- Sits between a bearing sleeve's flange and its seat in a cast cradle, and sets the spin axis of a rate table square to the tilt axis within 5 arc seconds.
- Sleeve: 159.9 mm body through the middle, 200 mm flange.
- Six M8 screws pass through on a 182 mm circle, evenly spaced.
- The flange stands a nominal 3.5 mm off the seat.
- As machined, seat and sleeve may be out of square by several times the 5 arc seconds; the correction differs on each table.
- Clamped once, with no relative motion; dry, indoors.
- 30 a year.

Five arc seconds across a 200 mm flange is 0.005 mm, so the correction has to be made to measure. A flat ring does it: the fitter measures the axis, laps the ring to a slight wedge and puts it back at the same angle. Six like holes alone would let it go back six ways and either face up, and one hole off would leave an error as large as the whole correction. So the rim has a half-round notch, 4 mm wide, a quarter of the way from one hole to the next: one hole off or turned over, it lies at least 30° from its place. When the ring first goes in, the fitter scribes a line on the cradle's seat at the notch, just outside the rim, and once the sleeve is in, another on the flange's screw face to meet it. The seat is over 80 mm down a 224 mm bore, so this takes a long scriber. The flange hides the notch, so each time the ring is set to the seat's line before the sleeve follows, with its own line to the same place.

S235 sheet is laser cut, then ground flat on both faces before lapping. Mild steel laps easily, and under a full ring the clamping pressure is low.

The ring covers the whole flange but for the notch, which is only 2 mm deep, so the sleeve is supported all round. Its 160.6 mm bore leaves about 0.35 mm a side around the sleeve, so the shim never centres it. The six 9 mm holes clear the M8 screws in the same way.

The part in build123d (millimetres):

```python
"""Spin shim."""

import math
from typing import NamedTuple
from build123d import *

BEARING_B = 20
LAP_T = 3.5  # the shim's nominal thickness; it is lapped to the wedge that brings the spin axis square to the tilt axis
SLEEVE_D = 160
SLEEVE_FLANGE_D = 200
SLEEVE_FLANGE_T = 14
SEAL_T = 10
CAP_SPIGOT = 4
NUT_B = 28
MAGNET_OVER = 2
STATOR_RING_L = 11
PLATE_SPIGOT = 3
STATOR_PLAY, ROTOR_PLAY = 1, 0.5  # they take up the scatter in a motor's length, so that the plate seats on the casting alone, and the encoder hub on the rotor's hub
STATOR_DEEP = PLATE_SPIGOT + STATOR_PLAY + STATOR_RING_L  # from the tail face to the stack
HUB_FLANGE_T = 5
HUB_WEB = 18
SEAT_FIT = 0.09


class Station(NamedTuple):
    """The lengths of one bearing station, from its spacer, its motor's stack and the tail face that its plate is bolted to; its sleeve's clearance, and the shim under the sleeve's flange."""
    spacer: float
    stack: float
    tail: float
    fit: float
    shim: float = 0
    bearings = property(lambda s: SEAL_T + 2 * BEARING_B + s.spacer)  # where the second bearing ends
    sleeve = property(lambda s: s.bearings + CAP_SPIGOT)
    floor = property(lambda s: s.sleeve - SLEEVE_FLANGE_T)  # the face that the sleeve is bolted to
    flange = property(lambda s: s.floor + s.shim)
    thread = property(lambda s: s.bearings + NUT_B + 0.5)  # where the locknut's thread ends
    stator = property(lambda s: s.tail - STATOR_DEEP - s.stack)
    rotor = property(lambda s: s.stator - MAGNET_OVER - ROTOR_PLAY)
    hub = property(lambda s: s.rotor - HUB_FLANGE_T)
    clamp = property(lambda s: s.stator + s.stack + MAGNET_OVER)  # where the rotor's hub ends
    shaft = property(lambda s: s.clamp - HUB_WEB)


SPIN_END = Station(77, 25, 201, SEAT_FIT, LAP_T)
COARSE = {3: 0.5, 4: 0.7, 5: 0.8, 6: 1, 8: 1.25, 12: 1.75, 16: 2}
CORE = {(8, 1.25): 6.8, (12, 1.75): 10.2}


class Holes(NamedTuple):
    """Like holes: their mouths, the way in, and "drill", "ream", "tap" or "slot". through: the thickness, if they break through. sink: a counterbore's diameter and depth. edge: the chamfer at the mouth."""
    name: str
    at: list
    way: tuple
    kind: str
    d: float
    depth: float
    through: float = 0
    sink: tuple = (0, 0)
    fine: float = 0
    edge: float = 0
    mouth = property(lambda h: h.sink[0] or h.d)
    pitch = property(lambda h: h.fine or COARSE[h.d])
    core = property(lambda h: CORE.get((h.d, h.pitch), h.d - h.pitch))
    drilled = property(lambda h: h.through or h.depth + (3 * h.pitch if h.kind == "tap" else 0))

    def seats(self):
        """Where the screws of these holes bear."""
        return [Plane(Vector(p) + Vector(self.way) * self.sink[1], z_dir=-Vector(self.way)).location for p in self.at]


def polar(r, angle):
    return r * math.cos(math.radians(angle)), r * math.sin(math.radians(angle))


def circle_of(pcd, count, z, first=0):
    return [(*polar(pcd / 2, first + k * 360 / count), z) for k in range(count)]


def at_height(points, z):
    return [(p[0], p[1], z) for p in points]


TO_FLOOR = (0, 0, -1)
SLEEVE_PCD = 182
CAP_PCD = 151
SHIM_NOTCH_D, SHIM_NOTCH_ANGLE = 4, 15  # a half-round notch in the rim, a quarter of the way between two holes: it shows the shim's angle, and which face is up


def sleeve_holes(st):
    return [Holes("flange screws", circle_of(SLEEVE_PCD, 6, st.sleeve), TO_FLOOR, "drill", 9, st.sleeve - st.flange, st.sleeve - st.flange),
            Holes("cap screws", circle_of(CAP_PCD, 6, st.sleeve, 30), TO_FLOOR, "tap", 5, 11)]


def flat_ring(bore, d, thickness, *holes):
    """A ring that is cut from sheet; holes: a diameter, and the places where it is cut."""
    with BuildPart() as ring:
        with BuildSketch():
            Circle(d / 2)
            Circle(bore / 2, mode=Mode.SUBTRACT)
            for across, places in holes:
                with Locations(*at_height(places, 0)):
                    Circle(across / 2, mode=Mode.SUBTRACT)
        extrude(amount=thickness)
    return ring.part


result = flat_ring(SLEEVE_D + 0.6, SLEEVE_FLANGE_D, LAP_T, (9, sleeve_holes(SPIN_END)[0].at),
                   (SHIM_NOTCH_D, circle_of(SLEEVE_FLANGE_D, 1, 0, SHIM_NOTCH_ANGLE)))
```
